Two lifting masts are bolted to a welded base and must stand parallel. This part is the seat under one mast.

Interfaces, from the side member's centreline and the middle of the mast's foot:
- Below: the flat top of a steel hollow section, 60 mm wide, 2.5 mm wall.
- Above: a foot plate 284 mm long, reaching 35 mm inboard and 39 outboard.
- Four M12 screws, 17 mm inboard and 22 outboard, 122 mm fore and aft. They reach 14 mm below the foot plate.

Load: 1.2 kN m tipping the mast forward, with about 2 kN down. Each machine has two, so 80 a year. The frame warps slightly in welding.

A 2.5 mm tube wall can't hold M12 threads, and it won't be flat after welding. So a thick plate is welded on first and machined afterwards.

It is laser-cut from 16 mm S235 and faced to 15 mm on the welded base, which puts both masts' seats in one plane. The M12 threads then have 14 mm of engagement, and the screw tips stop 1 mm above the side member. Tipping loads the two rear screws with 1.2 kN m / 264 mm, about 2.3 kN each, which is little for M12.

The outline is that of the foot plate, 74 x 284 mm. A 36 x 184 mm slot between the screws leaves less area to face.

The part in CadQuery (millimetres):

```python
"""Mast pad, drawn where the left one sits in the machine: x runs outboard, y to the rear and z up.

The side member's centreline is at x = 485 and its top at z = 186; the middle of the mast's foot is at y = 708.
"""

import cadquery as cq


def span(size, middle=0):
    return middle - size / 2, middle + size / 2


BASE_WALL = 4
DECK_Z = 190
SILL_X = 485
SILL_Z = (66, DECK_Z - BASE_WALL)
SKIM = 1
MAST_PAD_Z = (SILL_Z[1], SILL_Z[1] + 16 - SKIM)
MAST_FOOT_Y = 708
MAST_FOOT_X = (450, 524)
MAST_SCREWS = [(x, y) for x in (468, 507) for y in span(244, MAST_FOOT_Y)]

thickness = MAST_PAD_Z[1] - MAST_PAD_Z[0]

pad = (
    cq.Workplane("XY", origin=(sum(MAST_FOOT_X) / 2, MAST_FOOT_Y, MAST_PAD_Z[0]))
    .rect(MAST_FOOT_X[1] - MAST_FOOT_X[0], 284)
    .extrude(thickness)
    .edges("|Z")
    .fillet(6)
)

window = (
    cq.Workplane("XY", origin=(SILL_X, MAST_FOOT_Y, MAST_PAD_Z[0] - 1))
    .rect(36, 184)
    .extrude(thickness + 2)
    .edges("|Z")
    .fillet(17)
)

result = (
    pad.cut(window)
    .copyWorkplane(cq.Workplane("XY", origin=(0, 0, MAST_PAD_Z[1])))
    .pushPoints(MAST_SCREWS)
    .hole(12)
)
```
